A servo motor drives its first gear through this pinion. Heights are from the shoulder of the motor shaft.

- Shaft end: 1.2 mm h5, 1.8 mm long, with a plain round surface and a 0.3 mm chamfer at its tip.
- Mating wheel: 48 teeth, module 0.3, 20 degrees, profile shift -0.55, 8.4 mm away, with its face from 0.7 to 1.7 mm up.
- Ratio 6 to 1.
- 14 mN m at stall, 18,600 rpm, frequent reversals, in grease.
- It turns in a round room 3.8 mm across and 2.1 mm high.
- 3,000 a year.

Six to one against 48 teeth means 8 teeth, few enough to be undercut at the root. A profile shift of +0.55 just avoids that, and it balances the wheel's -0.55 at 8.4 mm. With that shift a full-height tooth would end in a point. I turn the outside to 3.24 mm, which leaves a land of about 0.09 mm.

Only 0.4 mm of steel lies between bore and tooth root, too little for a key or a screw, so the pinion is a press fit. The bore is 1.19 mm, held within 0.003 mm each way by a round broach. At the loosest fit, 0.003 mm, the grip is about 160 MPa and carries some 50 mN m at a friction of 0.1. At the tightest the bore stretches by up to 1 %, past yield. That calls for tempered 42CrMo4, which can stretch, not a fully hard steel.

It is turned from heat-treated bar and hobbed. The 1.8 mm width covers the wheel's whole face.

The part in CadQuery (millimetres):

```python
"""Motor pinion."""

from math import acos, cos, degrees, pi, radians, sin, tan
import cadquery as cq

PRESSURE_ANGLE, BACKLASH = 20, 0.01  # off each gear: 0.02 of flank play in a mesh
MODULE, COUNT, SHIFT, TIP_D, WIDTH = 0.3, 8, 0.55, 3.24, 1.8
TOOTH_EDGE = 0.15
MOTOR_END_D, MOTOR_PINION_PRESS, MOTOR_PINION_LEAD_IN = 1.2, 0.01, 0.05  # the pinion is pressed up to the shaft's shoulder

ROOT_D = MODULE * (COUNT - 2.5 + 2 * SHIFT)


def half_tooth(radius):
    """Half the angle that an involute tooth spans at a radius, in degrees."""
    angle, pitch_r = radians(PRESSURE_ANGLE), MODULE * COUNT / 2
    thickness = MODULE * (pi / 2 + 2 * SHIFT * tan(angle)) - BACKLASH
    here = acos(min(pitch_r * cos(angle) / radius, 1))
    return degrees(thickness / (2 * pitch_r) + (tan(angle) - angle) - (tan(here) - here))


def polar(radius, angle):
    return radius * cos(radians(angle)), radius * sin(radians(angle))


def tooth_gap():
    """The gap between two involute teeth, centred on +X."""
    root, tip, pitch = ROOT_D / 2, TIP_D / 2, 360 / COUNT
    foot = MODULE * COUNT / 2 * cos(radians(PRESSURE_ANGLE))
    flank = [(r, pitch / 2 - half_tooth(r)) for r in (foot, (foot + tip) / 2, tip + 0.01)]
    (_, foot_angle), (middle, middle_angle), (outer, tip_angle) = flank
    return (
        cq.Workplane("XY")
        .moveTo(*polar(root, -foot_angle))
        .lineTo(*polar(foot, -foot_angle))
        .threePointArc(polar(middle, -middle_angle), polar(outer, -tip_angle))
        .threePointArc((outer, 0), polar(outer, tip_angle))
        .threePointArc(polar(middle, middle_angle), polar(foot, foot_angle))
        .lineTo(*polar(root, foot_angle))
        .threePointArc((root, 0), polar(root, -foot_angle))
        .close()
        .extrude(WIDTH)
    )


MOTOR_PINION_BORE = MOTOR_END_D - MOTOR_PINION_PRESS
MOTOR_PINION_SECTION = [
    (MOTOR_PINION_BORE / 2 + MOTOR_PINION_LEAD_IN, 0),
    (TIP_D / 2 - TOOTH_EDGE, 0),
    (TIP_D / 2, TOOTH_EDGE),
    (TIP_D / 2, WIDTH - TOOTH_EDGE),
    (TIP_D / 2 - TOOTH_EDGE, WIDTH),
    (MOTOR_PINION_BORE / 2, WIDTH),
    (MOTOR_PINION_BORE / 2, MOTOR_PINION_LEAD_IN),
]

pinion = cq.Workplane("XZ").polyline(MOTOR_PINION_SECTION).close().revolve(360, (0, 0), (0, 1))

# the first tooth is on +X
gap = tooth_gap()
for i in range(COUNT):
    pinion = pinion.cut(gap.rotate((0, 0, 0), (0, 0, 1), (i + 0.5) * 360 / COUNT))

result = pinion
```
